- Bracket that holds a UAV's forward camera inside the nose.
- The camera is 19 wide, 19 high and 16 long without its lens, and weighs 9 g. An M2 thread in the middle of each side is its tilt axis. It looks 25° down, and the angle is set at assembly.
- Mounting: two bosses inside the nose with flat rear faces, 72 apart, for 2.2 mm tapping screws driven from behind.
- The tilt axis lies 13 mm ahead of those faces and 14.5 mm below the line of the screws, on the centreline.
- The nose is about 90 mm wide inside at that place.
- The camera gives off 0.6 W in a closed nose that stands in the sun.
- Needed: 50 a year.

Two cheeks on a plate do the job. The camera sits between them, and an M2 screw through each cheek clamps it at any tilt. Its rear corners swing on a radius of √(8² + 9.5²) = 12.4 mm, so they clear the plate, 13 mm away.

The plate is 2.4 mm thick. An 80 x 16 mm crossbar reaches the two bosses, and a narrower tongue, 31 mm wide, hangs down behind the camera. The cheeks are 2 mm thick and taper from 18 mm high at the plate to 9 mm round the screw, which is ample for 9 g.

Sun and the camera's own heat rule out a filament that softens early, so it is ASA. It is printed lying on the plate's rear face with the cheeks upright, which needs no support.

The model, in CadQuery:

```python
"""Nose bulkhead, drawn in the UAV's own axes: x runs aft from the wing's leading edge, y to the right from the centreline, z up.
The bosses' rear faces lie at x = -222, and the line of the screws at z = 71."""

import cadquery as cq

TAPPING_CLEAR = 2.4
BULKHEAD_X, BULKHEAD_T, BULKHEAD_SCREW_Y, BULKHEAD_SCREW_Z = -222, 2.4, 36, 71
CAMERA_X = -235
CAMERA_Z = 56.5
CAMERA_SIZE = 19
CHEEK_T = 2

low, top = CAMERA_Z - 9, BULKHEAD_SCREW_Z
camera_plate = (
    cq.Workplane("YZ", origin=(BULKHEAD_X, 0, (low + top) / 2))
    .rect(CAMERA_SIZE + 2 * CHEEK_T + 8, top - low)
    .extrude(BULKHEAD_T)
    .edges("|X")
    .fillet(3)
)
bulkhead = (
    cq.Workplane("YZ", origin=(BULKHEAD_X, 0, BULKHEAD_SCREW_Z))
    .rect(2 * BULKHEAD_SCREW_Y + 8, 16)
    .extrude(BULKHEAD_T)
    .edges("|X")
    .fillet(3)
    .union(camera_plate)
    .faces(">X")
    .workplane(origin=(0, 0, BULKHEAD_SCREW_Z))
    .pushPoints([(-BULKHEAD_SCREW_Y, 0), (BULKHEAD_SCREW_Y, 0)])
    .hole(TAPPING_CLEAR)
)
for y in (CAMERA_SIZE / 2 + CHEEK_T, -CAMERA_SIZE / 2):
    cheek = (
        cq.Workplane("XZ", origin=(0, y, 0))
        .moveTo(CAMERA_X, CAMERA_Z - 4.5)
        .lineTo(BULKHEAD_X, CAMERA_Z - 9)
        .lineTo(BULKHEAD_X, CAMERA_Z + 9)
        .lineTo(CAMERA_X, CAMERA_Z + 4.5)
        .threePointArc((CAMERA_X - 4.5, CAMERA_Z), (CAMERA_X, CAMERA_Z - 4.5))
        .close()
        .moveTo(CAMERA_X, CAMERA_Z)
        .circle(1.2)
        .extrude(CHEEK_T)
    )
    bulkhead = bulkhead.union(cheek)

result = bulkhead
```
